Sides and roof of a 350 L pesticide tank on an orchard sprayer.

- Datum: x back from the shell's front edge, z up from the tank's floor plate, y from the middle.
- Floor plate: 822 mm wide, with an opening to the sump at x 441 to 531, from 66 mm left of the middle to 368 mm right of it. Length available: 1026 mm. A tapered nose at the front adds about 40 L.
- Rails pass at y ±417; hand grips on the tank's sides need 10 mm.
- From x 959 back, a hood arches over it: inside at y ±416 and z 501, with corners of 140 mm radius.
- Cross walls support it at x 556 and 796, and a back wall closes it.
- Filler ring: centre x 270, on top; neck 375 mm, sixteen 4.2 mm tapping screws on a 408 mm circle.
- Outlet: left side, x 1001, z 37, 22 mm passage.
- Liquid pressure up to 4.7 kPa when full and still; surge comes on top.
- 400 a year.

Pesticide rules out bare mild steel inside, so the shell is 304 stainless sheet, 1.5 mm thick. One blank of about 1.03 x 1.72 m makes both sides and the roof, which leaves no seam along the top.

The section is 780 mm wide and 484 mm high. That encloses 0.368 m², or 375 L over the straight length, so the nose's volume is to spare. A square upper corner would hit the hood's arch; a shoulder of 125 mm radius clears it, and the brake forms it in small steps.

The largest flat in the sides, 339 mm high, sees about 0.5 x 0.0047 x 339² / 1.5² = 120 MPa under still liquid. 304 yields at about 210 MPa, which leaves 3.5 kPa for surge. At the bottom, 20 mm bends lead into lips that reach 50 mm in from the sides; 30 mm of that lies flat on the floor plate. The right lip crosses the sump's opening, so a weld along its inner edge would leak there. The sealing seam therefore runs outside, in the groove between bend and floor plate, along the whole length of both sides.

The laser also cuts the 376 mm filler opening, its sixteen 3.2 mm pilot holes and the 22 mm outlet.

CAD program (OpenSCAD, mm):

```openscad
// Tank shell. Its front edge lies at x = -16, so the brief's x is 16 more than the program's; z = 0 is the floor plate's top.

$fn = 192;
eps = 0.1;

DECK_TOP = 450;
TANK_X0 = -16;
TANK_X1 = 1010;
TANK_HALF = 390;
TANK_TOP = 936;
TANK_R = 125;
TANK_HEEL = 20;
TANK_T = 1.5;
TANK_LIP = 50;
FLOOR_T = 2;
TANK_Z = DECK_TOP + FLOOR_T;
FILLER_X = 254;
FILLER_D = 376;
RING_PCD = 408;
RING_SCREWS = 16;
RING_SCREW_AT = 180 / RING_SCREWS;
OUTLET_X = 985;
OUTLET_Z = 489;
PORT_D = 22;

TANK_H = TANK_TOP - TANK_Z;
TANK_L = TANK_X1 - TANK_X0;

lip = TANK_HALF - TANK_LIP;

// The tank's outline, drawn in by inset on all sides.
module outline(inset = 0) {
    hull()
        for (side = [-1, 1]) {
            translate([side * (TANK_HALF - TANK_HEEL), TANK_HEEL])
                circle(r = TANK_HEEL - inset);
            translate([side * (TANK_HALF - TANK_R), TANK_H - TANK_R])
                circle(r = TANK_R - inset);
        }
}

// The section of the bent sheet, open between the lips.
module strip() {
    difference() {
        outline();
        outline(TANK_T);
        translate([-lip, -eps])
            square([2 * lip, TANK_T + 2 * eps]);
    }
}

difference() {
    translate([TANK_X0, 0, 0])
        rotate([90, 0, 90])
            linear_extrude(TANK_L)
                strip();

    translate([FILLER_X, 0, TANK_H - TANK_T - eps])
        linear_extrude(TANK_T + 2 * eps) {
            circle(d = FILLER_D);
            for (k = [0 : RING_SCREWS - 1])
                rotate(RING_SCREW_AT + 360 * k / RING_SCREWS)
                    translate([RING_PCD / 2, 0])
                        circle(d = 3.2);  // pilots for 4.2 tapping screws
        }

    translate([OUTLET_X, -TANK_HALF - eps, OUTLET_Z - TANK_Z])
        rotate([-90, 0, 0])
            cylinder(d = PORT_D, h = TANK_T + 2 * eps);
}
```
